At the rear end of a motor's hollow shaft, one part has to clamp the bearings' inner rings and carry the magnet that an angle sensor reads. The rear ring's outer face is z = 0; rearward is positive.

- Inner ring: 15 mm bore, 17.9 mm outside. The fixed outer ring and its shield start at 18.3 mm, level with z = 0.
- Shaft: aluminium, ending at z −0.5, with an M13 x 0.5 internal thread 16.5 mm deep.
- Clamping force: 1.1 kN, from 3 N m applied from the rear with a 2 mm pin spanner.
- Magnet: a ring 12 x 6 x 2 mm, magnetised across its diameter, glued centrally with its rear face at z 3.6. The sensor chip sits at z 4.4. Its field must not be drawn off by the part.
- Around it, the fixed bore is 24 mm.
- It turns at up to 720 rpm.
- Make 1,500 a year.

A hollow flanged screw does both jobs. Plain steel would short the magnet's field, so it is stainless 303, which is nearly non-magnetic and turns well.

The flange is 18.6 mm across, wider than the gap to the shield allows, so its face is cut back to 17.8 mm by a 0.4 mm chamfer. It then bears on the inner ring alone. The shank is 15 mm long, with thread from 1.3 mm under the face. The neck above the thread is the weakest place: 12.2 mm outside and 10 mm inside, 38 mm², and 1.1 kN pulls it with 29 MPa.

A boss 14 mm across rises 1.1 mm above the 2.5 mm flange. Its seat, 12.08 mm wide and 2 mm deep, centres the magnet flush with the top, 0.8 mm from the chip. Four 2.2 mm holes on a 15.2 mm circle take the spanner's pins and go 1.7 mm into the flange.

The model, in CadQuery:

```python
"""Shaft retainer. A hollow flanged screw that carries the sensor magnet; z = 0 bears on the rear inner ring."""

import cadquery as cq

BARE_L = 42
BREAK = 0.2
CHAMFER = 0.5
GLUE_PLAY = 0.08  # on the diameter, where a stamped or sintered part is bonded
HOLES = 4
BEARING_W = 5
REAR_BEARING_Z = 34.5
RETAINER_Z = REAR_BEARING_Z + BEARING_W
SHAFT_THREAD = 13
RETAINER_D, RETAINER_BORE, RETAINER_SHANK = 18.6, 10, 15
RETAINER_FLANGE, RETAINER_FACE_D = BARE_L - RETAINER_Z, 17.8
RELIEF_D, RELIEF_W = 12.2, 1.3
BOSS_D, BOSS_H = 14, 1.1
PIN_HOLE_D, PIN_PCD, PIN_HOLE_DEPTH = 2.2, 15.2, 1.7  # for a face spanner with 2 mm pins
RING_D = 12
RING_H = 2
RING_SEAT = RETAINER_FLANGE + BOSS_H - RING_H


def half_section(*points):
    """The section of a turned piece, from (diameter, z) points."""
    return cq.Workplane("XZ").polyline([(d / 2, z) for d, z in points]).close()


top, seat_d = RETAINER_FLANGE + BOSS_H, RING_D + GLUE_PLAY
retainer = half_section(
    (RETAINER_BORE, -RETAINER_SHANK), (SHAFT_THREAD - 2 * CHAMFER, -RETAINER_SHANK),
    (SHAFT_THREAD, CHAMFER - RETAINER_SHANK), (SHAFT_THREAD, -RELIEF_W), (RELIEF_D, -RELIEF_W), (RELIEF_D, 0),
    (RETAINER_FACE_D, 0), (RETAINER_D, (RETAINER_D - RETAINER_FACE_D) / 2),
    (RETAINER_D, RETAINER_FLANGE - BREAK), (RETAINER_D - 2 * BREAK, RETAINER_FLANGE),
    (BOSS_D, RETAINER_FLANGE), (BOSS_D, top - BREAK), (BOSS_D - 2 * BREAK, top),
    (seat_d + 2 * BREAK, top), (seat_d, top - BREAK), (seat_d, RING_SEAT), (RETAINER_BORE, RING_SEAT),
).revolve(360, (0, 0, 0), (0, 1, 0))

result = (
    retainer.copyWorkplane(cq.Workplane("XY", origin=(0, 0, top)))
    .polarArray(PIN_PCD / 2, 0, 360, HOLES)
    .hole(PIN_HOLE_D, BOSS_H + PIN_HOLE_DEPTH)
)
```
